A small servo's motor drives its gear train through this pinion, which sits on a plain steel shaft 1 mm across, with a 0.1 mm chamfer at its tip, that ends 1.05 mm above the gear deck (z 0). The pinion meshes with a 41-tooth steel wheel of module 0.3, 20° pressure angle and -0.6 profile shift, 7.2 mm away, whose teeth span z 0.17 to 0.87 and which is lowered into mesh from above; the motor's nose reaches up to z -0.9 in a 5 mm hole through the deck, which the pinion enters from below with the motor, and a fixed roof with a 3.4 mm round recess closes the space at z 1.4. Stall torque is 8.6 mN m at 8.4 V, free speed 22,700 rpm at 7.4 V, lubrication is grease, and 20,000 are needed a year.

The centre distance settles the teeth: 2 x 7.2 / 0.3 - 41 = 7. So few would be undercut by the hob below a profile shift of about 0.59, so I use +0.6, which also balances the wheel's -0.6.

The root is then 1.71 mm across. Over a 1.02 mm bore that leaves a wall of only 0.35 mm, and a press fit could crack so thin a hardened hub. The bore therefore has 0.02 mm of play for retaining compound.

The wheel needs only 0.7 mm of face, but the bond needs length. The pinion is 1.55 mm long, flush with the shaft's end and 0.4 mm clear of the motor's nose. Over the 1.35 mm left between chamfers, stall shears the bond at 8.6 / (π x 1 x 1.35 x 0.5) = 4.1 MPa.

It is turned, reamed and hobbed from 16MnCr5, then case-hardened. The upper tooth ends have a 0.2 mm chamfer, so that the wheel slides into mesh from above.

The model, in OpenSCAD:

```openscad
// Motor pinion. Its lower end is at z 0 here, and sits 0.5 mm below the gear deck's face.

$fn = 96;

MODULE = 0.3;
ANGLE = 20;
TEETH = 7;
SHIFT = 0.6;
TIP = 2.95;
HOB_DEPTH = 1.25;  // in modules
HOB_TIP_R = 0.38;
EDGE = 0.1;
TOOTH_LEAD_IN = 0.2;
MOTOR_PINION_FACE = 1.55;
BOND_PLAY = 0.02;
MOTOR_SHAFT_D = 1;
eps = 0.01;

pitch = MODULE * TEETH / 2;
gap = MODULE * (PI / 2 - 2 * SHIFT * tan(ANGLE));
base = pitch * cos(ANGLE);
depth = (HOB_DEPTH - SHIFT) * MODULE;
hob_tip = gap / 2 - depth * tan(ANGLE);  // half its width
corner = cos(ANGLE) / (1 - sin(ANGLE));
round_r = min(HOB_TIP_R * MODULE, hob_tip * corner);

function degrees(radians) = radians * 180 / PI;

function polar(r, angle) = [r * cos(angle), r * sin(angle)];

// Points of the arc from a through b to c
function arc(a, b, c, steps) =
    let (u = b - a, v = c - a,
         centre = a + [v.y * (u * u) - u.y * (v * v), u.x * (v * v) - v.x * (u * u)] / (2 * cross(u, v)),
         sweep = 2 * atan2(cross(u, c - b), u * (c - b)),
         start = a - centre)
    [for (k = [0:steps])
        let (t = sweep * k / steps)
        centre + [start.x * cos(t) - start.y * sin(t), start.x * sin(t) + start.y * cos(t)]];

function fillet_point(slope) =
    let (lead = (depth - round_r) / tan(slope),
         across = lead + round_r * cos(slope),
         out = pitch - depth + round_r * (1 - sin(slope)))
    polar(norm([across, out]),
          degrees((hob_tip - round_r / corner - lead) / pitch) + atan2(across, out));

function flank_point(roll) =
    polar(base * norm([1, roll]),
          degrees(gap / (2 * pitch) - tan(ANGLE) + roll) + ANGLE - atan(roll));

// What a hob takes out of the blank: involute flanks, and the fillets that its rounded tips leave. A tooth stays on +x.
module tooth_gaps() {
    flank_steps = 30;
    root = arc([pitch - depth, 0], fillet_point(45), fillet_point(ANGLE), 16);
    first = sqrt(pow(norm(fillet_point(ANGLE)) / base, 2) - 1);
    last = sqrt(pow((TIP / 2 + 0.02) / base, 2) - 1);
    flank = [for (k = [1:flank_steps]) flank_point(first + (last - first) * k / flank_steps)];
    side = concat(root, flank);
    end = side[len(side) - 1];
    outside = [(end * end) / end.x, 0];  // clear of the blank

    for (i = [0:TEETH - 1])
        rotate((i + 0.5) * 360 / TEETH)
            polygon(concat(
                side,
                [outside],
                [for (k = [len(side) - 1:-1:1]) [side[k].x, -side[k].y]]
            ));
}

module blank() {
    rotate_extrude()
        polygon([
            [0, 0],
            [TIP / 2, 0],
            [TIP / 2, MOTOR_PINION_FACE - TOOTH_LEAD_IN],
            [TIP / 2 - TOOTH_LEAD_IN, MOTOR_PINION_FACE],
            [0, MOTOR_PINION_FACE]
        ]);
}

module shaft_hole() {
    hole_r = (MOTOR_SHAFT_D + BOND_PLAY) / 2;
    sink_r = MOTOR_SHAFT_D / 2 + EDGE;
    translate([0, 0, -eps]) {
        cylinder(h = MOTOR_PINION_FACE + 2 * eps, r = hole_r);
        cylinder(h = sink_r - hole_r + eps, r1 = sink_r + eps, r2 = hole_r);
    }
}

difference() {
    blank();
    shaft_hole();
    translate([0, 0, -eps])
        linear_extrude(MOTOR_PINION_FACE + 2 * eps)
            tooth_gaps();
}
```
